At the front of a robot's wrist a reducer is clamped to its housing by its flange. The flange is bare, and the screws need a seat in front of it.

- Datum: the housing's front face, on the reducer's axis.
- The flange is 133 mm across and 12 mm thick. Ahead of it the reducer's body is 105 mm across, up to 22 mm from the datum.
- Eight M5 holes pass through the flange on a 121 mm circle, the first at 22.5°, into threads 16 mm deep.
- Each needs 8 kN of clamping, to hold 560 N m by friction.
- A tool flange turns from 23 mm onward.
- The housing is 158 mm across; stay within that.
- A gauge must find the zero position from the side, with two 6 mm pins. One enters the ring; the other enters the tool flange's rim, 38 mm from the datum and at 270° when the flange stands at zero.
- Splashes and quartz dust; 200 a year.

Every working surface is round, so the ring is turned from 6061-T6 tube. It is 140 mm outside and ends 22 mm from the housing, 1 mm short of the turning flange.

A 133.2 mm recess slips over the reducer's flange, and a 106 mm bore clears its body. The ring starts 0.5 mm off the housing. Without that gap it could bottom there and leave the flange unclamped.

Eight 5.5 mm holes have counterbores 11 mm wide and 6.5 mm deep, for hardened washers 10 mm across and 1 mm thick. The heads lie 0.5 mm below the front face, with 3.5 mm of metal under the washers. Without a washer, an M5 head would bear on a face 8.0 mm across, which leaves 27 mm² round the hole. At 8 kN the pressure would be 8,000 / 27 = 296 MPa, but 6061-T6 yields at about 276 MPa, and a torque wrench that gives every screw 8 kN can give some 12 kN. The seats would yield and the screws lose clamping. Under the washers even 12 kN gives only 12,000 / 55 = 218 MPa. Tightening must still be controlled.

A reamed 6 mm hole, 6 mm deep, enters the rim at 270°, 17 mm from the housing, where the ring is solid, and takes the gauge's pin. The screws' holes let the ring turn 0.25 mm, or 0.24°, either way. So the zero must be measured and stored after the screws are tight, and again whenever they have been loosened.

The model, in build123d:

```python
"""Nose ring."""

import math
from typing import NamedTuple
from build123d import *

X = Vector(1, 0, 0)
Y = Vector(0, 1, 0)
Z = Vector(0, 0, 1)
CUT = Mode.SUBTRACT
PITCH = {3: 0.5, 4: 0.7, 5: 0.8, 6: 1, 8: 1.25, 10: 1.5, 12: 1.75, 16: 2, 20: 2.5}
CLEARANCE = {3: 3.4, 4: 4.5, 5: 5.5, 6: 6.6, 8: 9, 10: 11, 12: 13.5, 16: 17.5, 20: 22}
LEAD_IN = 0.5


def plane(at, way, across=None):
    """A plane through at that looks along way; its x is the product's X, or Y if it looks along X."""
    return Plane(origin=Vector(at), z_dir=way, x_dir=across or (Y if abs(way.X) > 0.9 else X))


def polar(radius, angle):
    return radius * math.cos(math.radians(angle)), radius * math.sin(math.radians(angle))


def circle_of(count, d, start=0):
    return [polar(d / 2, start + 360 * k / count) for k in range(count)]


class Seat(NamedTuple):
    """A machined round face or bore: its floor lies on the plane, and it is open over rise."""
    on: Plane
    d: float
    rise: float
    mouth: float = 0  # a fit: the height of its chamfered mouth
    boss: float = 0  # diameter of a spigot that is left standing
    length: float = 0  # a slot: between its centres, along the plane's x


class Pad(NamedTuple):
    """A machined flat on the plane, between two corners."""
    on: Plane
    low: tuple
    high: tuple
    rise: float


class Groove(NamedTuple):
    """The groove of a thin O-ring in a joint face; path is its middle line on the plane."""
    on: Plane
    path: Wire


class Holes(NamedTuple):
    """Holes that enter at the plane. kind: "tap" (size is the thread), "clear" (for that thread), "ream" or "drill"."""
    on: Plane
    spots: list
    kind: str
    size: float
    depth: float
    through: bool = False
    sunk: float = 0  # depth of the counterbore
    washer: bool = False  # the counterbore takes a washer
    fine: float = 0  # the pitch of a fine thread

    def pitch(self):
        return self.fine or PITCH[self.size]

    def places(self, lift=0):
        return [self.on.location * Pos(x, y, lift - self.sunk) for x, y in self.spots]

    def threads(self):
        return [thread(False, self.size, p.position, p.position - self.on.z_dir * self.depth, self.fine) for p in self.places()]


def thread(male, d, start, end, fine=0):
    return {"male": male, "d": d, "pitch": fine or PITCH[d], "from": list(Vector(start)), "to": list(Vector(end))}


def zero_hole(on, spot, d, depth, through=False):
    """One of a pair across an axis: a gauge enters both, with a pin for each, when the axis stands at zero"""
    return Holes(on, [spot], "ream", d, depth, through)


class Reducer(NamedTuple):
    """A cycloidal reducer. z runs from the face that its case is bolted on toward the output."""
    flange_d: float
    flange: float
    spigot_d: float
    spigot: float
    carrier_d: float
    output: float
    case_spots: tuple
    case_bolt: int
    case_sunk: float
    carrier_spots: tuple
    carrier_bolt: int
    input_d: float


WRIST_REDUCER = Reducer(133, 12, 105, 23, 88, 31, tuple(circle_of(8, 121, 22.5)), 5, 0, tuple(circle_of(8, 76, 22.5)), 6, 18)
THIN_DEPTH = 1.2
THIN_WIDTH = 2
RING_D = 140
RING_LENGTH = 22
FLANGE_D = 125
RING_HOLES = Holes(plane(Z * RING_LENGTH, Z), WRIST_REDUCER.case_spots, "clear", 5, 10, True, 6.5, washer=True)  # hardened washers, 10 x 1
RING_ZERO_HOLE, FLANGE_ZERO_HOLE = (zero_hole(plane((0, -d / 2, z), -Y), (0, 0), 6, 6) for d, z in ((RING_D, 17), (FLANGE_D, -7)))  # for a gauge with two pins


def outline(points):
    """A sketch through corners (x, y) or (x, y, radius)."""
    if sum(a[0] * b[1] - a[1] * b[0] for a, b in zip(points, points[1:] + points[:1])) < 0:
        points = points[::-1]
    corners, ends, edges = [Vector(p[0], p[1]) for p in points], [], []
    for k, (p, point) in enumerate(zip(corners, points)):
        back, on = (corners[k - 1] - p).normalized(), (corners[(k + 1) % len(points)] - p).normalized()
        radius, half = sum(point[2:]), math.radians(back.get_angle(on)) / 2
        ends.append((p + back * (radius / math.tan(half)), p + on * (radius / math.tan(half))))
        if radius:
            edges.append(Edge.make_three_point_arc(ends[-1][0], p + (back + on).normalized() * (radius / math.sin(half) - radius), ends[-1][1]))
    edges += [Edge.make_line(a[1], b[0]) for a, b in zip(ends, ends[1:] + ends[:1]) if (a[1] - b[0]).length > 1e-6]
    face = Face(Wire(edges))
    return Sketch([face if face.normal_at().Z > 0 else -face])


def oblong(x0, x1, y0, y1, *radius):
    return [(x0, y0, *radius), (x1, y0, *radius), (x1, y1, *radius), (x0, y1, *radius)]


def slab(on, shape, low, high, edge=0, taper=0, mode=Mode.ADD):
    """Extrudes a sketch or a list of corners between two heights over a plane; edge rounds the rim at high."""
    with BuildPart(mode=Mode.PRIVATE) as part:
        extrude(on.offset(low) * (outline(shape) if isinstance(shape, list) else shape), amount=high - low, taper=taper)
        if edge:
            fillet(part.faces().sort_by(Axis(on.origin, on.z_dir * (high - low)))[-1].edges(), edge)
    add(part.part, mode=mode)


def turned(profile, on=Plane.XY, mode=Mode.ADD):
    """Revolves corners (radius, height) or (radius, height, fillet) about the plane's normal."""
    revolve(Plane(on.origin, on.x_dir, -on.y_dir) * outline(profile), Axis(on.origin, on.z_dir), mode=mode)


def cutters(f):
    """What a seat, pad, groove or set of holes takes away."""
    with BuildPart(mode=Mode.PRIVATE) as cutter:
        if isinstance(f, Pad):
            slab(Plane.XY, oblong(f.low[0], f.high[0], f.low[1], f.high[1], 10), 0, f.rise)
        elif isinstance(f, Groove):
            inner, outer = sorted((f.path.offset_2d(side * THIN_WIDTH / 2) for side in (-1, 1)), key=lambda wire: wire.length)
            extrude(Face(outer, [inner]), amount=THIN_DEPTH, both=True)
        elif isinstance(f, Seat) and f.length:
            with BuildSketch():
                SlotCenterToCenter(f.length, f.d)
            extrude(amount=f.rise)
        elif isinstance(f, Seat):
            r = f.d / 2
            turned(oblong(f.boss / 2, r, 0, f.rise))
            if f.mouth:
                turned([(0, f.mouth - LEAD_IN - 1), (r - 1, f.mouth - LEAD_IN - 1), (r + LEAD_IN, f.mouth), (0, f.mouth)])
        else:
            d, floor = CLEARANCE[f.size] if f.kind == "clear" else f.size, -f.depth - f.through
            profile = [(0, 0.5), (d / 2, 0.5), (d / 2, floor), (0, floor)]
            if f.sunk:
                r = counterbore(f) / 2
                profile[1:2] = [(r, 0.5), (r, -f.sunk), (d / 2, -f.sunk)]
            if f.kind != "clear" and not f.through:
                r, floor = pilot_drill(f) / 2, -pilot_depth(f)
                profile[-2:] = [*([(d / 2, -f.depth), (r, -f.depth), (r, floor)] if f.kind == "tap" else [(d / 2, floor)]), (0, floor - (0.6 if f.kind == "drill" else 0.36) * r)]
            turned(profile)
    return [cutter.part.moved(place) for place in (f.places(f.sunk) if isinstance(f, Holes) else [f.on.location])]


def machine(*features):
    """Cuts these features into the part that is being built."""
    if features:
        add([cutter for f in features for cutter in cutters(f)], mode=CUT)


def counterbore(holes):
    return ({5: 11, 8: 17, 10: 21, 12: 25} if holes.washer else {5: 10, 6: 11, 8: 15, 12: 20, 20: 26})[holes.size]


def pilot_drill(holes):
    return round(holes.size, 1) - (holes.pitch() if holes.kind == "tap" else 0.15)


def pilot_depth(holes):
    return holes.depth + (2 * holes.pitch() if holes.kind == "tap" else 1)


def stepped(outside, inside=None):
    """A turned profile from (diameter, end) steps that start at 0, chamfered at both ends."""
    def run(steps, sign):
        points, z = [], 0
        for d, end in steps:
            points, z = points + [(d / 2, z), (d / 2, end)], end
        (r0, z0), (r1, z1) = points[0], points[-1]
        return [(r0 - sign * LEAD_IN, z0), (r0, z0 + LEAD_IN), *points[1:-1], (r1, z1 - LEAD_IN), (r1 - sign * LEAD_IN, z1)]
    return run(outside, 1) + (run(inside, -1)[::-1] if inside else [(0, outside[-1][1]), (0, 0)])


RING_PROFILE = stepped([(RING_D, RING_LENGTH - 0.5)], [(WRIST_REDUCER.flange_d + 0.2, WRIST_REDUCER.flange - 0.5), (WRIST_REDUCER.spigot_d + 1, RING_LENGTH - 0.5)])
RING_PROFILE = [(r, z + 0.5) for r, z in RING_PROFILE]


def make_round(profile, *features):
    with BuildPart() as part:
        turned(profile)
        machine(*features)
    return part.part


result = make_round(RING_PROFILE, RING_HOLES, RING_ZERO_HOLE)
```
